- Closes the front of a robot's electrical cabinet, 334 mm wide and 760 mm high. It is opened for service only, with a tool.
- Datum: middle of the lower edge; x to the right, z up.
- The cabinet's frame has M4 threads at x = ±154, z = 11, 198, 458 and 716; at (154, 96); and at x = 0 and 98, z = 11.
- The main switch's toggle, at (121, 74), ends 4.5 mm behind the door and must be worked with the door shut. A steel plate 11.5 mm behind the door covers x = 101 to 141, up to z = 124.
- A snap-in flush pull, 78 × 38 mm outside with a body of 71.8 × 31.8 mm, made for 1.5 mm sheet, sits at (0, 612).
- The door needs an earth connection inside. A glued rating plate of 84 × 44 mm sits outside at (-111, 44).
- Knocks, oil mist; 120 a year.

A door that opens only for service needs no hinges or lock. It is a flat sheet held by eleven M4 screws, and a tool is needed by design. The cabinet's frame backs its edges, so it has no bends of its own. DC01 of 1.5 mm suits the pull's snap-in barbs and weighs about 3 kg, light enough to lift away with one hand on the pull.

The switch opening is 30 × 84 mm, centred at (124, 74). It lies wholly in front of the steel plate behind it, so a finger reaches the toggle and nothing live.

For the earth stud I use the spot under the rating plate. The stud is pressed into a 5 mm hole from outside, and the plate then hides its end. That point is masked when the door is powder coated, so the wire's lug meets bare metal.

The pull's window is 72 × 32 mm. All openings are laser cut in one go.

The model, in FreeCAD:

```python
"""Door."""

import FreeCAD as App
import Part
from FreeCAD import Vector

CLEAR = {3: 3.4, 4: 4.5, 5: 5.5, 6: 6.6, 8: 9}
STUD_HOLE = 5
CABINET_W = 334
CABINET_H = 760
CABINET_T = 1.5
DOOR_SCREW_X, DOOR_SCREW_Z, HATCH_SCREW_Z = 154, (11, 198, 458, 716), 96
SILL_SCREW_X = (0, 98)
DOOR_SCREWS = [(s * DOOR_SCREW_X, z) for s in (-1, 1) for z in DOOR_SCREW_Z] + [(DOOR_SCREW_X, HATCH_SCREW_Z)]
PULL_Z, PULL_W, PULL_H = 612, 78, 38
HATCH_X, HATCH_Z, HATCH_W, HATCH_H = 124, 74, 30, 84
RATING_PLATE = (-111, 44, 84, 44)
DOOR_EARTH_AT = RATING_PLATE[:2]
PY = Vector(0, 1, 0)


def oblong(x0, x1, z0, z1, radius):
    box = Part.makeBox(x1 - x0, CABINET_T, z1 - z0, Vector(x0, -CABINET_T, z0))
    corners = [e for e in box.Edges if e.BoundBox.YLength > CABINET_T / 2]
    return box.makeFillet(radius, corners)


def window(centre, width, height, radius):
    return oblong(centre[0] - width / 2, centre[0] + width / 2, centre[1] - height / 2, centre[1] + height / 2, radius)


def holes(points, d):
    return [Part.makeCylinder(d / 2, CABINET_T, Vector(x, 0, z), -PY) for x, z in points]


DOOR_HOLES = DOOR_SCREWS + [(x, DOOR_SCREW_Z[0]) for x in SILL_SCREW_X]

door = oblong(-CABINET_W / 2, CABINET_W / 2, 0, CABINET_H, 2)
door = door.cut(holes(DOOR_HOLES, CLEAR[4]))
door = door.cut(holes([DOOR_EARTH_AT], STUD_HOLE))
door = door.cut(window((0, PULL_Z), PULL_W - 6, PULL_H - 6, 4))
door = door.cut(window((HATCH_X, HATCH_Z), HATCH_W, HATCH_H, 2))

result = door
Part.show(result)
```
